Two pinions under a moving carriage plate need a guard that keeps fingers out and catches oil. It must come off downwards.

Datum: the drive pinion's axis, y towards the rack, heights below the carriage plate, which may be drilled.

- Drive pinion: 114 mm over the teeth, bolt head down to 83. For service it moves 10 mm away from the rack.
- Oiling pinion: 84 mm over the teeth, axis at x -200, y 15. Its 4 mm oil line leaves towards -x, 81 down, also at y 15.
- Rack teeth begin at y 49 and stand 18 to 57 down; the bed's beam is at y 60, its upper edge rounded off from 85 down, and the rack's seat on it at y 64. Two separate blocks under the carriage plate, one at each end of the guard, narrow the gap over the rack to 6 mm.
- Cross members pass 129 down with 830 mm free between them, fixed end stops at y -85.
- The carriage plate ends at x 140.

The only loads are its own weight, dripping oil and starts at 1 m/s². 60 a year.

Three sides and a floor are needed, with a lip towards the rack. The rack closes the fourth from 18 to 57 mm down, and the two blocks guard the gap over it; what lies below the rack is left to the pan. That is an open pan, folded from 2 mm DC01 and powder coated. The two ends are bent first, then the lip, then the long side, with 5 mm left open at the corners for the bends.

The floor is 376 x 128 mm with its top 100 mm below the carriage plate. It clears the bolt head by 17 mm, the cross members by 27 mm and the beam by 6 mm. The long side stands at y -74, 11 mm from the end stops, and still leaves 5 mm when the pinion is moved back.

The walls are 96 mm high and stop 6 mm under the carriage plate. The ends are 113 mm wide and finish 5 mm before the rack's teeth. Below the rack, though, each would leave a hole of 16 x 43 mm to the beam, and from the right end a finger would reach the drive pinion after 71 mm, where ISO 13857 asks for 120. So both ends run on 10 mm towards the beam below the rack, the top of that part 63 mm below the carriage plate. That leaves 6 mm to the rack and to the beam's flat side, but 10 mm to the rack's seat over the beam's round edge. A gap of 10 mm asks for 80 mm to the pinion and would have 75, so the rack side has a lip as high as these parts. Along the outside of that lip a finger has 102 mm to go. At the left end it meets the oiling pinion after 40 mm, but that is soft felt and turns freely.

The left end has an 8 mm slot, open at the top, so the pan drops away between two cross members while the oil line stays connected. Three 6.6 mm holes in the floor take M6 screws into long spacers.

The pan must also hold the oil it catches, which would run off a floor with no edge towards the rack, and out at open corners. The lip stops it on the rack side, folded up to 39 mm above the floor's underside, which is 63 mm below the carriage plate. Solid steel pieces 12 mm high are welded into the corners before coating, 5 x 5 mm at the long side and 5 x 10 mm at the lip. They end 2 mm below the oil line's slot.

The lip reaches 5 mm under the rack's teeth. The pan therefore goes on after the carriage plate is in place, and comes off before that is lifted.

The model, in FreeCAD:

```python
"""Pinion guard. A pan with only a low lip toward the rack; the oil line of the oiling pinion (FELT) lies in the slot of its left end.

The origin is the middle of the long side's outer face, level with the floor's underside, z up.
From the brief's datum it lies at x -68, y -74 and 102 below the carriage plate.
"""

import math
import FreeCAD as App
import Part
from FreeCAD import Vector

RIGHT = Vector(1, 0, 0)
FRONT = Vector(0, -1, 0)
BACK = Vector(0, 1, 0)
UP = Vector(0, 0, 1)
SIDES = (-1, 1)


def row(count, pitch, middle=0):
    return [middle + (k - (count - 1) / 2) * pitch for k in range(count)]


CLEARANCE = {4: 4.5, 5: 5.5, 6: 6.6, 8: 9, 10: 11, 12: 13.5, 16: 17.5, 20: 22}
THIN = 2
CORNER_RELIEF = 5  # where two flanges of a pan meet
BED_W = 1100
BEAM = 150
CROSS_L = BED_W - 2 * BEAM
RACK_L = 1000
RACK_TEETH = 75
FELT_TEETH = 18
TOOTH_PITCH = RACK_L / RACK_TEETH
FELT_R = FELT_TEETH * TOOTH_PITCH / math.tau
RACK_Y = 393
FELT_Y = RACK_Y - FELT_R
GUARD_Y = 266
GUARD_L = 376
GUARD_DROP = 100
GUARD_GAP = 6
GUARD_END_W = 113
GUARD_W = CROSS_L / 2 - GUARD_GAP - GUARD_Y
GUARD_H = GUARD_DROP + THIN - GUARD_GAP
GUARD_SCREWS, GUARD_SLOT_W, GUARD_SLOT_Z = [(-165, 24), (-47, 74), (171, 59)], 8, 14
GUARD_LIP_H, GUARD_CORNER_H = 39, 12  # the lip stays 6 below the rack, the corner pieces end below the slot
GUARD_END_Y = CORNER_RELIEF + GUARD_END_W  # the ends stop here beside the rack, and run on below it


def block(xs, ys, zs):
    """A box between two values on each axis."""
    size = [abs(b - a) for a, b in (xs, ys, zs)]
    return Part.makeBox(*size, Vector(min(xs), min(ys), min(zs)))


def bent_angle(corner, inward, legs, t, run):
    """Sheet with one bend: the outer corner starts at a point and follows run, the legs go inward and up."""
    a, b = legs

    def at(x, y):
        return corner + inward * x + UP * y

    def bend(r, start, end):
        middle = 2 * t - r * math.sqrt(0.5)
        return Part.Arc(at(*start), at(middle, middle), at(*end)).toShape()

    def line(start, end):
        return Part.LineSegment(at(*start), at(*end)).toShape()

    section = Part.Wire([
        line((a, 0), (2 * t, 0)),
        bend(2 * t, (2 * t, 0), (0, 2 * t)),
        line((0, 2 * t), (0, b)),
        line((0, b), (t, b)),
        line((t, b), (t, 2 * t)),
        bend(t, (t, 2 * t), (2 * t, t)),
        line((2 * t, t), (a, t)),
        line((a, t), (a, 0)),
    ])
    return Part.Face(section).extrude(run)


half = GUARD_L / 2
side_run = RIGHT * (GUARD_L - 2 * CORNER_RELIEF)
parts = [
    bent_angle(Vector(CORNER_RELIEF - half, 0, 0), BACK, (GUARD_W / 2, GUARD_H), THIN, side_run),
    bent_angle(Vector(CORNER_RELIEF - half, GUARD_W, 0), FRONT, (GUARD_W / 2, GUARD_LIP_H), THIN, side_run),  # lip
]
for s in SIDES:
    parts.append(bent_angle(Vector(s * half, CORNER_RELIEF, 0), RIGHT * -s, (half, GUARD_H), THIN, BACK * GUARD_END_W))
    parts.append(block((s * (half - THIN), s * half), (GUARD_END_Y, GUARD_W), (GUARD_CORNER_H, GUARD_LIP_H)))  # the end's part below the rack
    for ys in ((0, CORNER_RELIEF), (GUARD_END_Y, GUARD_W)):
        parts.append(block((s * (half - CORNER_RELIEF), s * half), ys, (0, GUARD_CORNER_H)))  # corner piece, welded in
guard = parts[0].multiFuse(parts[1:]).removeSplitter()

guard = guard.cut(block((-half, THIN - half), row(2, GUARD_SLOT_W, FELT_Y - GUARD_Y), (GUARD_SLOT_Z, GUARD_H)))
for x, y in GUARD_SCREWS:
    guard = guard.cut(Part.makeCylinder(CLEARANCE[6] / 2, THIN, Vector(x, y, 0)))

result = guard.removeSplitter()
Part.show(result)
```
